A hose reel turns with this shaft, which also leads the liquid out of the hose. Positions along the axis, from the reel's middle:

- Bearings, 25 mm bore, at ±132.
- Reel hubs, 25 mm bore, 8 mm keys 28 long, at ±103.
- Rotary union, G3/8 male, 10 mm long, at the +152 end.
- Hose outlet at +40, 12° clockwise from the keys as seen from the union's end: a nipple 14 mm thick with a 7 mm bore.
- Slip clutch on the other side: 20 mm bore, stop at −150, 6 mm key 18 long. Its outer plate ends at −175 and moves 1.5 inward with wear. A spring of 12.2 mm bore follows, and an M12 knob that needs thread out to −211.
- Loads: 230 N reel weight, 7.8 N m, 60 bar.
- Crop chemicals; 60 a year.

Liquid leaves at one end and torque comes in at the other, so only a third of the shaft is hollow. It is turned from 25 mm 316 bar, which the chemicals ask for, and the keyways are milled.

A 12 mm bore runs from the union's thread to 8 mm past the outlet. Clear of the outlet's seat, the thinnest wall is under the hub's keyway: 12.5 − 4 − 6 = 2.5 mm. At 60 bar a tube with that wall all round sees 6 × (8.5² + 6²) / (8.5² − 6²) = 18 MPa at its bore, and 316 yields at about 200.

The outlet is a 7 mm hole with a 14 mm seat sunk 3.5 mm deep, which centres the nipple for welding.

The clutch end steps down to 20 mm at −150, which gives the clutch its stop, and to M12 at −173.5. That second step lies 1.5 mm inside the new plate's face, so the spring still presses on the plate, not on the shaft, when the linings are worn.

The part in FreeCAD (millimetres):

```python
"""Reel shaft. Bored from the far end to the outlet; the near end carries the clutch and its M12 knob."""

import math
import FreeCAD as App
import Part
from FreeCAD import Vector

G14, G38 = 13.16, 16.66
THREAD = {4: (0.7, 3.3), 5: (0.8, 4.2), 6: (1, 5), 8: (1.25, 6.8), 10: (1.5, 8.5), 12: (1.75, 10.2), G14: (1.337, 11.8), G38: (1.337, 15.25)}
KEY = {6: (6, 3.5, 2.8), 8: (7, 4, 3.3)}  # DIN 6885 by width: height, depth in the shaft, depth in the hub
SLIP = 0.04  # off the shaft, where a hub or a bearing insert is pushed on
HUB_KEY_L = 18
PORT_THREAD = 12
TOOTH_W = 4
FLANGE_T = 2
FLANGE_Y = 84
HUB_L = 34
REEL_SHAFT_D, REEL_BORE, REEL_FAR, REEL_KEY_L, OUTLET_Y = 25, 12, 152, 28, 40
OUTLET_D = 14
OUTLET_BORE = 7
OUTLET_SINK = 3.5
OUTLET_ANGLE = -12
CLUTCH_Y = 150
CLUTCH_BORE = 20
CLUTCH_FLANGE = 7
LINING_T = 3
PRESSURE_T = 8
LINING_WEAR = 1.5
REEL_CHAIN_Y = CLUTCH_Y + CLUTCH_FLANGE + LINING_T + TOOTH_W / 2
PRESSURE_Y = REEL_CHAIN_Y + TOOTH_W / 2 + LINING_T
REEL_NEAR = 211


def tan(angle):
    return math.tan(math.radians(angle))


HUB_MID = FLANGE_Y + FLANGE_T + HUB_L / 2
CLUTCH_END = PRESSURE_Y + PRESSURE_T - LINING_WEAR
REEL_KEYWAYS = [(-CLUTCH_END + HUB_KEY_L / 2 + 0.8, HUB_KEY_L, 6, CLUTCH_BORE), (-HUB_MID, REEL_KEY_L, 8, REEL_SHAFT_D), (HUB_MID, REEL_KEY_L, 8, REEL_SHAFT_D)]


def half_section(*points):
    """A turned outline by radius and height."""
    corners = [Vector(r, 0, z) for r, z in points]
    return Part.Face(Part.makePolygon(corners + corners[:1]))


def revolve(section):
    return section.revolve(Vector(0, 0, 0), Vector(0, 0, 1), 360)


def drilled(d, depth, z=0):
    """Half of a blind hole from z down, with the drill's point."""
    return half_section((0, z), (0, z - depth - d / 2 / tan(59)), (d / 2, z - depth), (d / 2, z))


def core_depth(size, depth):
    return depth + round(3 * THREAD[size][0] + 0.5)


def tapped(size, depth):
    """A tapped blind hole from z = 0 down, with its core hole and the drill's point."""
    core = revolve(drilled(THREAD[size][1], core_depth(size, depth)))
    thread = Part.makeCylinder(size / 2, depth, Vector(0, 0, -depth))
    return core.fuse(thread).removeSplitter()


def key_seat(middle, length, width, shaft):
    """The floor of a keyway in a shaft along z; it looks toward +x."""
    x = shaft / 2 - KEY[width][1]
    r = width / 2
    low, high = middle - length / 2, middle + length / 2
    a, b = Vector(x, -r, low + r), Vector(x, -r, high - r)
    c, d = Vector(x, r, high - r), Vector(x, r, low + r)
    outline = [
        Part.LineSegment(a, b),
        Part.Arc(b, Vector(x, 0, high), c),
        Part.LineSegment(c, d),
        Part.Arc(d, Vector(x, 0, low), a),
    ]
    return Part.Face(Part.Wire([curve.toShape() for curve in outline]))


REEL_BORE_DEPTH = REEL_FAR - OUTLET_Y + 8
OUTLET = App.Placement(Vector(0, 0, OUTLET_Y), App.Rotation(Vector(0, 0, 1), OUTLET_ANGLE) * App.Rotation(Vector(0, 1, 0), 90))

body, seat = (REEL_SHAFT_D - SLIP) / 2, (CLUTCH_BORE - SLIP) / 2
shaft = revolve(half_section((0, -REEL_NEAR), (5, -REEL_NEAR), (6, 1 - REEL_NEAR), (6, -CLUTCH_END), (seat, -CLUTCH_END), (seat, -CLUTCH_Y),
                             (body, -CLUTCH_Y), (body, REEL_FAR - 1), (body - 1, REEL_FAR), (0, REEL_FAR)))
shaft = shaft.cut(tapped(G38, PORT_THREAD).translated(Vector(0, 0, REEL_FAR)))
shaft = shaft.cut(revolve(drilled(REEL_BORE, REEL_BORE_DEPTH, REEL_FAR)))
shaft = shaft.cut(Part.makeCylinder(OUTLET_BORE / 2, REEL_SHAFT_D).transformed(OUTLET.toMatrix()))
shaft = shaft.cut(revolve(drilled(OUTLET_D, OUTLET_SINK, REEL_SHAFT_D / 2)).transformed(OUTLET.toMatrix()))
for keyway in REEL_KEYWAYS:
    shaft = shaft.cut(key_seat(*keyway).extrude(Vector(REEL_SHAFT_D / 2, 0, 0)))

result = shaft
Part.show(result)
```
